- Turns with a spring-driven shaft and swings the lever that closes a circuit breaker.
- Datum: shaft axis; seat 22 mm, with a 6 mm key that points left, toward the lever, when the shaft is at rest.
- The lever pivots 67 mm to the left, level with the shaft. Its roller, 19 mm across and 9.8 mm wide, sits on a 40 mm arm between plates 11 mm apart.
- Arm angle above horizontal: 22° open, 58° latched. The cam must carry it slightly past 58° and hold it while the latch drops in.
- Shaft turn from rest, anticlockwise: 188° to charge the spring, then 172° to close. The contact springs resist over the last part of the lift.
- After closing, the arm must be free to fall open at once.
- Roller force: up to 4.2 kN.
- A bar in the same plane, below the shaft, leaves a radius of 51 mm.
- 10,000 closings, −40 °C; 600 a year.

The lift is spread over 150° of turn, and most of it comes early: half the turn does 69% of the swing. The contact springs start to resist 10° before the latch, just past half the turn. The lever then still rises at about four fifths of its fastest rate, 0.37° per degree of turn against 0.46°, and from there the slope eases to nothing at the crest.

The base radius is 22.9 mm, which leaves the roller 2° of lever swing clear when open, and 9 mm of steel over the keyway. The crest is at 48.1 mm, inside the bar's 51 mm. It carries the lever 1° past the latch and holds it there for 10° of turn. Then the outline falls away steeply, so that the arm can drop.

The rise begins at 180°, 8° before the charged stop. The flank then meets the roller soon after release, while the shaft is still slow.

The cam is milled from 42CrMo4, because its curve needs accuracy and its flank and nose must be hardened for the roller. It is 10 mm thick, to back the roller's full width between the plates. The outline's inside corners have radii of 6 and 11 mm.

The model, in build123d:

```python
"""Closing cam."""

import math
from build123d import *

def polar(radius, angle, centre=(0, 0)):
    return (centre[0] + radius * math.cos(math.radians(angle)), centre[1] + radius * math.sin(math.radians(angle)))


def bearing(start, end):
    return math.degrees(math.atan2(end[1] - start[1], end[0] - start[0]))


def seen_from(centre, point, turn=0):
    """A point as the piece on that centre has it, once the piece has turned."""
    return polar(math.dist(centre, point), bearing(centre, point) - turn)


RUN = 0.05
PIVOT_Z = 135
SWING = 36
BAR_T = 10
CAM_AXIS = (-190, PIVOT_Z)
OUTPUT_AXIS = (-257, PIVOT_Z)
CAM_RISE = (180, 330)
CAM_NOSE = 340
CAM_LASH, CAM_OVER = 2, 1  # turns of the output lever: from the cam's base circle to the open stop, and from the latch to the cam's crest
ROLLER_ARM = 40
ROLLER_ANGLE = 58
ROLLER_D = 19
KEYWAY_TOP = 13.8
KEYWAY_W = 6.05
CAM_SEAT_D = 22


def bent_line(points, closed=False):
    """A line through (x, y) or (x, y, corner radius)."""
    spots, edges = [], []
    for k, point in enumerate(points):
        here = Vector(point[:2])
        if len(point) == 2 or not point[2]:
            spots.append((here, None, here))
            continue
        back, ahead = ((Vector(points[(k + s) % len(points)][:2]) - here).normalized() for s in (-1, 1))
        half = math.radians(back.get_angle(ahead)) / 2
        reach = point[2] / math.tan(half)
        spots.append((here + back * reach, here + (back + ahead).normalized() * (point[2] / math.sin(half) - point[2]), here + ahead * reach))
    for k, (start, middle, end) in enumerate(spots):
        if middle is not None:
            edges.append(Edge.make_three_point_arc(start, middle, end))
        following = spots[(k + 1) % len(spots)][0]
        if (closed or k + 1 < len(spots)) and (following - end).length > 1e-6:
            edges.append(Edge.make_line(end, following))
    return Wire(edges)


def keyed_bore():
    with BuildSketch() as bore:
        Circle(CAM_SEAT_D / 2)
        Rectangle(KEYWAY_TOP, KEYWAY_W, align=(Align.MAX, Align.CENTER))  # DIN 6885
    return bore.sketch


def round_roots(plate, radius=2):
    """Fillets the sharp inside corners of a milled and hardened plate."""
    rim = plate.faces().sort_by(Axis.Z)[0].outer_wire().order_edges()
    turns = [((a % 1).cross(b % 0).Z, a @ 1) for a, b in zip(rim, rim[1:] + rim[:1])]
    way = sum((edge @ 0).cross(edge @ 0.5).Z + (edge @ 0.5).cross(edge @ 1).Z for edge in rim)
    roots = [edge for edge in plate.edges().filter_by(Axis.Z) if any(turn * way < 0 and abs(turn) > 0.01 and edge.distance_to(at) < 1e-4 for turn, at in turns)]
    fillet(roots, radius)


def lever_angle(turn):
    """The cam's law: where it would have the output lever at that turn of the cam shaft. It rises fast, and eases to nothing at the crest."""
    done = min(max((turn - CAM_RISE[0]) / (CAM_RISE[1] - CAM_RISE[0]), 0), 1)
    return CAM_OVER - (CAM_LASH + SWING + CAM_OVER) * (1 - done) ** 3 * (1 + 3 * done)


def centre(turn):
    return Vector(seen_from(CAM_AXIS, polar(ROLLER_ARM, ROLLER_ANGLE + lever_angle(turn), OUTPUT_AXIS), turn))

def way(turn):
    return (centre(turn + 0.01) - centre(turn - 0.01)).normalized()

def flank(turn):
    return centre(turn) + way(turn).cross(Vector(0, 0, 1)) * (ROLLER_D / 2 + RUN)

foot, crest, nose = flank(CAM_RISE[0]), flank(CAM_RISE[1]), flank(CAM_NOSE)
with BuildPart() as cam:
    with BuildSketch():
        with BuildLine():
            Spline([flank(turn) for turn in range(CAM_RISE[0], CAM_RISE[1] + 1, 5)], tangents=[way(turn) for turn in CAM_RISE])
            RadiusArc(crest, nose, crest.length)
            add(bent_line([tuple(nose)[:2], (*tuple(nose + way(CAM_NOSE) * 7)[:2], 2.5), (-36, 2, 11), (-foot.length, 0)]))  # falls back, so that the breaker is free to open at once
            ThreePointArc((-foot.length, 0), (0, foot.length), foot)
        make_face()
    extrude(amount=BAR_T, dir=(0, 0, 1))
    round_roots(cam.part, 6)
    extrude(keyed_bore(), BAR_T, mode=Mode.SUBTRACT)

result = cam.part
```
